- Job: hold punched carrier tape down on a wheel whose pins pull it along. One roller at each end of the tape track, 80 a year.
- It turns on a 3.96 mm steel journal, 9.7 mm long, between a shoulder and a clip. With the lever down on its stop pin, the journal's axis is 4 mm above the tape's top.
- Positions along the axis from the shoulder: tape edge at 0.05 mm; middle of the 1.5 mm tape holes at 1.8 mm; pockets begin at 3.85 mm.
- The pins are 0.9 mm wide along the axis and stand 0.8 mm above the tape.
- A guide wall, 0.2 mm higher than the tape, ends 0.15 mm behind the shoulder.
- A spring gives about 4 N at the roller. It must not dip into the 5.3 mm long pockets or mark the tape.
- The tape moves in steps of 8 mm, 9,000 an hour. No lubricant near the tape.

The roller is 9 mm across, 1 mm more than twice the height of the journal's axis on the stop. It is 9.5 mm long, which leaves 0.2 mm of end play on the journal and keeps it clear of the guide wall.

A roller of 8 mm wouldn't press on the tape. The journal's axis would have to sink to 3.93 mm above the tape to take up the play in the bore, but the stop pin holds it at 4 mm and would take the spring's 4 N. With 9 mm, the tape holds the axis at 4.43 mm, about 0.4 mm above its lowest place, and the spring bears on the roller.

A groove 1.6 mm wide is centred on the pins, 1.8 mm from the shoulder. It leaves 0.35 mm at each side of a pin, more than the end play can use up. It is 1.7 mm deep, down to a floor 5.6 mm across, so the pins pass with 0.9 mm to spare.

The groove splits the roller into two lands. The narrow one, 0.9 mm, runs between the tape's edge and its holes. The 7 mm one reaches over the pockets, but its first 1.2 mm or so runs on the unbroken strip beside them, so it can't dip in.

Acetal runs dry on the steel journal, with 0.14 mm of play in the 4.1 mm bore, and is soft enough not to mark the tape. The roller is turned, drilled and grooved from rod.

The model, in build123d:

```python
"""Press roller. Grooved to clear the pins. The journal's shoulder is at z = 37.8, and the roller lies beyond it."""

from build123d import *

POCKET_OFFSET = 7.5
LEVER_Y = (-51.1, -47.1)
PRESS_ROLLER_D = 9  # the journal's lowest place stays 4 above the tape, so the tape lifts the lever off its stop
PRESS_JOURNAL_D = 4
PRESS_JOURNAL_Z = (37.8, 47.5)
ADD = Mode.ADD


def outline(corners):
    """A polygon; a corner with a third number is rounded to that radius."""
    with BuildSketch() as sketch:
        Polygon(*[c[:2] for c in corners], align=None)
        for radius in sorted({c[2] for c in corners if len(c) > 2}):
            spots = [Vector(c[:2]) for c in corners if c[2:] == (radius,)]
            fillet([v for v in sketch.vertices() if any((Vector(v) - s).length < 1e-5 for s in spots)], radius)
    return sketch.sketch


def turned(corners, mode=ADD):
    """A closed section of (diameter, z) corners, revolved about Z."""
    revolve(Plane.XZ * outline([(c[0] / 2, *c[1:]) for c in corners]), Axis.Z, mode=mode)


def stepped(start, *steps, hole=0, lead=0.3):
    """A turned piece along Z from start through (diameter, to z) steps, with a lead-in at both ends."""
    corners, z = [], start
    for d, end in steps:
        corners += [(d, z), (d, end)]
        z = end
    first, last = steps[0][0], steps[-1][0]
    turned([(hole, start), (first - 2 * lead, start), (first, start + lead), *corners[1:-1], (last, z - lead), (last - 2 * lead, z), (hole, z)])


with BuildPart() as roller:
    pins = -POCKET_OFFSET - LEVER_Y[1]
    stepped(PRESS_JOURNAL_Z[0] + 0.1, (PRESS_ROLLER_D, pins - 0.8), (5.6, pins + 0.8), (PRESS_ROLLER_D, PRESS_JOURNAL_Z[1] - 0.1), hole=PRESS_JOURNAL_D + 0.1, lead=0.2)

result = roller.part
```
